Between a robot joint's gear and the next link, this piece carries 183 Nm of torque, at which the joint's brake slips (the motor gives 150 Nm at most), and 200 Nm of tilting moment. Measured from the link's face, the link, 116 mm across, has a bore 92 mm across and 7.5 mm deep, ten M4 x 12 hexagon screws (7 mm across flats, 3 Nm) on a 102 mm circle every 30° except at 0° and 180°, and a radial M3 locating screw at 0°, 4 mm down; the joint's housing, already in place, ends 9 mm above the face and covers the screws. A sliding ring closes the gap and presses on this piece's rim between 110.6 and 115.8 mm across. The gear's ring, 85 mm across, starts at 7 mm and takes sixteen M4 screws on a 77 mm circle, and coaxial with it come a 28 x 4 mm shaft seal, flush with the ring's face, and a cable tube, 17.4 mm across with a 16 mm bore, that ends 1 mm below the link's face; 9,000 a year.

A 12 mm screw can't enter a gap under 9 mm, so the screws have to be in the link first. The rim, 4 mm thick, has ten keyholes: 8.6 mm ends pass the heads, and an 8° twist brings them over 4.3 mm slots. That leaves narrow lands. At 3 Nm a screw pulls about 3.75 kN. A standard head may bear on only 5.9 mm of its 7. Over the usual 4.5 mm slot that leaves 7.5 mm² of land and about 500 MPa, the yield of 7075-T6 itself. The 4.3 mm slot leaves 8.6 mm² and 435 MPa, which is 13% under that yield but far over the 275 MPa of 6061. Hence 7075-T6. The slots clear the screws by 0.15 mm a side. Their edges are deburred but not chamfered, as a chamfer of 0.1 mm would bring the land back to 7.5 mm².

The flange is turned, then milled. The register round the gear's ring, the seal's seat and the tube's seat are bored in one chucking, so they share an axis. The register has 0.005 mm of play a side. The web under the gear is 6 mm thick, and a small boss deepens the tube's seat to 4 mm.

The spigot fits the link's bore with 0.03 mm a side. A 3.1 mm notch in it takes the locating screw.

The part in CadQuery (millimetres):

```python
"""Large output flange. Its register takes the circular spline's ground outside, and is bored in one chucking with the seats of end seal and cable tube."""

import math
import cadquery as cq

CLEAR = 4.5
SLOT_CLEAR = 4.3  # the keyholes' slots are narrower, for the heads' land; deburr their edges, but don't chamfer them
PILOT_PLAY = 0.03
CENTRING_PLAY = 0.005
CENTRING_GAP = 0.02
r, flange_rim = 58, 4
bolt_r, bolt_pitch, locator_back = 51, 30, 4
port_r, spigot, spigot_wall = 46, 6.5, 3
hub_r, hub, keyhole, twist = 42.5, 7, 8.6, 8
ring_bolt_r, ring_screws = 38.5, 16
tube_r, end_seal = 9, (28, 4)
FLANGE_RECESS = 1
REGISTER = 2.5
REGISTER_WALL = 1.5
TUBE_BOSS, TUBE_BOSS_WALL, TUBE_SEAT, TUBE_WALL, TUBE_STEP = -2.5, 2.5, -1, 1, 0.3
LOCATOR_NOTCH = 3.1
flange_angles = [a for a in range(0, 360, bolt_pitch) if a % 180]
seal_floor = hub - end_seal[1]
journal_r = tube_r - TUBE_STEP


def polar(radius, angle):
    return radius * math.cos(math.radians(angle)), radius * math.sin(math.radians(angle))


def keyhole_cutter():
    """The heads of the flange screws pass the wide ends; a twist to the narrow ends clocks the flange."""
    inner, outer = bolt_r - SLOT_CLEAR / 2, bolt_r + SLOT_CLEAR / 2
    slot = (
        cq.Workplane("XY")
        .moveTo(inner, 0)
        .threePointArc(polar(inner, twist / 2), polar(inner, twist))
        .lineTo(*polar(outer, twist))
        .threePointArc(polar(outer, twist / 2), (outer, 0))
        .threePointArc((bolt_r, -SLOT_CLEAR / 2), (inner, 0))
        .close()
        .extrude(flange_rim)
    )
    wide_end = cq.Workplane("XY").moveTo(*polar(bolt_r, twist)).circle(keyhole / 2).extrude(flange_rim)
    return slot.union(wide_end)


register_r, rim_r, top = hub_r + CENTRING_PLAY, hub_r + REGISTER_WALL, hub + REGISTER
seal_r, seat_r, mouth_r, boss_r = end_seal[0] / 2, journal_r + CENTRING_GAP, tube_r - TUBE_WALL, tube_r + TUBE_BOSS_WALL
pilot_r = port_r - PILOT_PLAY

flange = (
    cq.Workplane("XZ")
    # Spigot and rim
    .moveTo(port_r - spigot_wall, -spigot)
    .lineTo(pilot_r - 0.5, -spigot)
    .lineTo(pilot_r, -spigot + 0.5)
    .lineTo(pilot_r, 0)
    .lineTo(r - 0.3, 0)
    .lineTo(r, 0.3)
    .lineTo(r, flange_rim - 0.3)
    .lineTo(r - 0.3, flange_rim)
    .lineTo(rim_r + 0.5, flange_rim)
    .tangentArcPoint((-0.5, 0.5))
    # Register
    .lineTo(rim_r, top - 0.3)
    .lineTo(rim_r - 0.3, top)
    .lineTo(register_r + 0.4, top)
    .lineTo(register_r, top - 0.4)
    .lineTo(register_r, hub)
    # Seats of end seal and cable tube
    .lineTo(seal_r + 0.3, hub)
    .lineTo(seal_r, hub - 0.3)
    .lineTo(seal_r, seal_floor)
    .lineTo(seat_r + 0.3, seal_floor)
    .lineTo(seat_r, seal_floor - 0.3)
    .lineTo(seat_r, TUBE_SEAT)
    .lineTo(mouth_r, TUBE_SEAT)
    .lineTo(mouth_r, TUBE_BOSS + 1.2)
    .tangentArcPoint((1.2, -1.2))
    .lineTo(boss_r, TUBE_BOSS)
    .lineTo(boss_r, FLANGE_RECESS)
    .lineTo(port_r - spigot_wall, FLANGE_RECESS)
    .close()
    .revolve(360, (0, 0, 0), (0, 1, 0))
)

flange = (
    flange.copyWorkplane(cq.Workplane("XY", origin=(0, 0, top)))
    .polarArray(ring_bolt_r, 180 / ring_screws, 360, ring_screws)
    .hole(CLEAR)
)

cutter = keyhole_cutter()
for angle in flange_angles:
    flange = flange.cut(cutter.rotate((0, 0, 0), (0, 0, 1), angle))

locator_notch = (
    cq.Workplane("XY")
    .box(2 * spigot_wall, LOCATOR_NOTCH, spigot, centered=(True, True, False))
    .translate((port_r - spigot_wall / 2, 0, 2 - locator_back - spigot))
)
flange = flange.cut(locator_notch)

result = flange
```
